- Carries the two linear rails of a short slide inside a grinding unit's housing. The rails must be parallel within 0.02 mm without hand fitting.
- Datum: middle of the face that lies on the housing's rear wall; y runs along the stroke.
- Housing wall, 4 mm thick: M4 screws through it at x ±26, y −17 and 38; two 4 mm dowels at x 0 and the same heights, standing 8 mm out of the wall. The wall ends at y −26.5; below it a rubber bellows encloses the slide.
- Rails: 12 wide, 8 high, 100 long, centred on x ±17, each held by four M3 at 25 mm pitch. Their undersides lie 6 mm from the wall.
- A moving rib passes between the rails, 9.5 mm from the wall. The carriages, 27 mm wide and centred on the rails, run 9 mm from the wall.
- Opening through which it all enters: 64 mm wide, its corners at the wall rounded to 3.2 mm.
- Each of four carriages loads its rail with up to 0.5 kN, either way. 400 a year.

Parallel rails are the whole job, so they get a common reference: a central rib, 22 mm wide and 2 mm high. Each rail is pressed against one side of it while its screws are tightened. Both shoulders, both seats and the dowel holes are cut in one set-up, so the 0.02 mm comes from the machine and not from a fitter.

The rib's top lies 8 mm from the wall, 1.5 mm short of the moving rib and 1 mm short of the carriages, which reach over it. It also gives the dowels their full 8 mm of hole. The lower dowel has a round hole and the upper one a slot along y, so the pair can't bind.

The plate is 60 x 86 mm and 6 mm thick, so each rail overhangs it by 7 mm at both ends. A 1.5 mm chamfer round the face on the wall clears the opening's rounded corners. The lowest 16.5 mm of the plate hangs free below the wall. All threads are cut straight into it, with no more than 6 mm of depth. 7075-T6 gives these short threads more strength than a softer grade. It stays bare inside the housing and the bellows below it.

The model, in build123d:

```python
"""Guide plate."""

from build123d import *

UP = (0, 0, 1)
DOWN = (0, 0, -1)
ABOVE, BELOW = (Align.CENTER, Align.CENTER, Align.MIN), (Align.CENTER, Align.CENTER, Align.MAX)
SIDES = (-1, 1)
DOWEL_D = 4
DOWEL_SLOT = 5.5
LEAD_IN, REAMER_ROOM = 0.4, 0.6
FLANGE_PIN = 6
BELLOWS_H = 27
BASE_H = 22
HOUSING_Z = BASE_H + BELLOWS_H
RAIL_W = 12
RAIL_PITCH = 25
RAIL_X = 17
RAIL_Z = 72
RAIL_HOLES = [(k - 1.5) * RAIL_PITCH for k in range(4)]
GUIDE_L, GUIDE_W, GUIDE_T, GUIDE_RIB_H, GUIDE_EDGE = 86, 60, 6, 2, 1.5
GUIDE_SHOULDER = RAIL_X - RAIL_W / 2
GUIDE_SCREW_X, GUIDE_FIXING_ZS = 26, (6, 61)
GUIDE_FIXING_YS = [HOUSING_Z + z - RAIL_Z for z in GUIDE_FIXING_ZS]


def at(point, axis, x_dir=None):
    """A place whose z points along axis."""
    return Plane(point, x_dir=x_dir, z_dir=axis).location


def facing(axis, points):
    """Places for holes in a face that looks along axis."""
    return Locations(*[at(p, axis) for p in points])


def bore(d, depth):
    Cylinder(d / 2, depth, align=BELOW, mode=Mode.SUBTRACT)


def reamed(d, depth):
    """A fitting hole with its lead-in, drilled a little deeper than it is reamed."""
    bore(d, depth)
    if d <= FLANGE_PIN:
        bore(round(d - 0.2, 1), depth + REAMER_ROOM)
    Cone(d / 2, d / 2 + LEAD_IN, LEAD_IN, align=BELOW, mode=Mode.SUBTRACT)


def dowel_slot(depth):
    """The second of two dowels sits in a slot; this one runs along x, and its mouth lies on z = 0."""
    with BuildPart() as slot:
        for mouth, length, taper in ((0, depth, 0), (2 * LEAD_IN, LEAD_IN, 45)):
            with BuildSketch():
                SlotOverall(DOWEL_SLOT + mouth, DOWEL_D + mouth)
            extrude(amount=length, taper=taper)
    return slot.part


with BuildPart() as plate:
    Box(GUIDE_W, GUIDE_L, GUIDE_T, align=ABOVE)
    chamfer(plate.edges().group_by(Axis.Z)[0], GUIDE_EDGE)
    with Locations((0, 0, GUIDE_T)):  # both rails are pressed against this rib while they are screwed down
        Box(2 * GUIDE_SHOULDER, GUIDE_L, GUIDE_RIB_H, align=ABOVE)
    with facing(UP, [(s * RAIL_X, y, GUIDE_T) for s in SIDES for y in RAIL_HOLES]):
        bore(3, GUIDE_T)
    with facing(DOWN, [(s * GUIDE_SCREW_X, y, 0) for s in SIDES for y in GUIDE_FIXING_YS]):
        bore(4, GUIDE_T)
    with facing(DOWN, [(0, GUIDE_FIXING_YS[0], 0)]):
        reamed(DOWEL_D, GUIDE_T + GUIDE_RIB_H)
    with Locations((0, GUIDE_FIXING_YS[1])):
        add(dowel_slot(GUIDE_T + GUIDE_RIB_H), rotation=(0, 0, 90), mode=Mode.SUBTRACT)

result = plate.part
```
